- One long wall of an insulated box that keeps 44 kg of batteries warm on a rover at -25 °C. The box has a lift-off foam lid and stands on a flat metal deck.
- Datum: deck surface, mid-length, inner face of the wall.
- End walls: 45 mm thick, inner faces at ±277 mm, from 3 to 257 mm high, reaching 10 mm past the datum face into this wall.
- Floor board: 0 to 35 mm high, also reaching 10 mm in.
- A rim frame is glued on at 257 mm.
- The deck's edge is 35 mm outboard, with screw heads 2.2 mm high along it. Snow must not blow in under the wall.
- A 25 mm strap runs down the outside at mid-length and must not wander.
- The tyres are 53 mm outboard.
- 20 a year, both sides of the box.

Warmth asks for thickness and the tyres limit it. At 45 mm the wall passes about 0.04/0.045 = 0.9 W/m²K and stays 8 mm off the tyres. Twenty a year are too few for a mould, so the wall is foam board, routed from both faces.

Rebates 10 mm deep take the end walls and the floor. They locate the boards for gluing and leave 35 mm of foam over most of the joints, and 31 mm behind the label panel and the strap groove.

At the foot the wall is cut back to a skirt 9.5 mm thick, which hangs 8 mm below the deck's surface and 0.5 mm off its edge. Behind the strap groove and the label panel, which run out at the foot, it is only 5.5 mm thick. The cut stops 3 mm above the deck, clear of the screw heads. The skirt covers this gap against snow along the deck's edge, but not at the wall's two ends, where the wind would find a way in 3 mm high and 25.5 mm wide, from floor board to skirt. So just inside each end wall the foam is left standing down to the deck, as a stop at least 15 mm long that fills this way and lies between two screws. The stops end level with the floor board's underside, and stand on the deck with it. Outside them the wall's last 45 mm stays 3 mm open, as the end walls do: snow can lodge there, but stop and floor board let it go no further.

A groove 40 mm wide and 4 mm deep keeps the strap in place. The upright outer corners are rounded to 12 mm and the foot to 6 mm. A shallow label panel, 204 x 173 mm, lies low towards one end. The same piece serves both sides.

CAD program (build123d, mm):

```python
"""Box side. x = 0 is mid-length; y runs up from the foot, which is 8 mm below the deck's surface; z runs outward from the inner face."""

from build123d import *

TYRE_D = 370
AXLE_Z = TYRE_D / 2
CHASSIS_W = 410
BAR_H = 60
SHEET = 3
GASKET_FITTED = 2
FLOOR_TOP = AXLE_Z - BAR_H / 2
POST_H = BAR_H + GASKET_FITTED
LID_Z = FLOOR_TOP + POST_H
DECK_Z = LID_Z + SHEET
BOX_L = 644
BOX_W = 430
BOX_R = 12
BOX_FOOT_R = 6
BOX_Z = 212
BAND_Z = 477
FOAM_T = 45
REBATE = 10
BOX_FLOOR_T = 35
PANEL_Z = DECK_Z + 3  # the walls stand clear of the deck's screw heads
SKIRT_T = (BOX_W - CHASSIS_W) / 2 - 0.5
SNOW_STOP_L = 15  # just inside each end wall the foam reaches down to the deck
GROOVE_W, GROOVE_DEPTH, FOAM_CORNER = 40, 4, 6.5
LABEL_L, LABEL_H, LABEL_X, LABEL_DEPTH = 204, 173, -202, 4
LOAD_Z = DECK_Z + BOX_FLOOR_T
CUT = Mode.SUBTRACT
UP = (Align.CENTER, Align.CENTER, Align.MIN)


def rounded(length, width, radius, z=0, at=(0, 0)):
    """A rectangle with round corners at height z."""
    with BuildSketch(Plane.XY.offset(z)) as sketch:
        with Locations(at):
            RectangleRounded(length, width, radius)
    return sketch.sketch


def block(length, width, z0, z1, mode=Mode.ADD):
    """A box along Z at each of the current locations."""
    with Locations((0, 0, z0)):
        Box(length, width, z1 - z0, align=UP, mode=mode)


height = BAND_Z - BOX_Z
with BuildPart() as side:
    with Locations((0, height / 2)):
        block(BOX_L, height, 0, FOAM_T)
    fillet(side.edges().filter_by(Axis.Y).group_by(Axis.Z)[-1], BOX_R)
    with BuildSketch(Plane.YZ) as section:
        Rectangle(height, FOAM_T, align=Align.MIN)
        fillet(section.vertices().sort_by_distance((0, FOAM_T))[0], BOX_FOOT_R)
    extrude(amount=BOX_L / 2, both=True, mode=Mode.INTERSECT)
    with Locations((0, height / 2)):
        block(GROOVE_W, height, FOAM_T - GROOVE_DEPTH, FOAM_T, CUT)
    extrude(rounded(LABEL_L, 2 * LABEL_H, FOAM_CORNER, FOAM_T, (LABEL_X, 0)), -LABEL_DEPTH, mode=CUT)
    # rebates for the ends, the floor and the chassis
    with Locations((BOX_L / 2, height / 2), (-BOX_L / 2, height / 2)):
        block(2 * FOAM_T, height, 0, REBATE, CUT)
    block(BOX_L, 2 * (LOAD_Z - BOX_Z), 0, REBATE, CUT)
    block(BOX_L, 2 * (DECK_Z - BOX_Z), 0, FOAM_T - SKIRT_T, CUT)
    # the gap over the screw heads, between and outside the two snow stops
    for length, x in ((BOX_L - 2 * (FOAM_T + SNOW_STOP_L), 0), (2 * FOAM_T, BOX_L / 2), (2 * FOAM_T, -BOX_L / 2)):
        extrude(rounded(length, 2 * (PANEL_Z - BOX_Z), FOAM_CORNER, 0, (x, 0)), FOAM_T - SKIRT_T, mode=CUT)

result = side.part
```
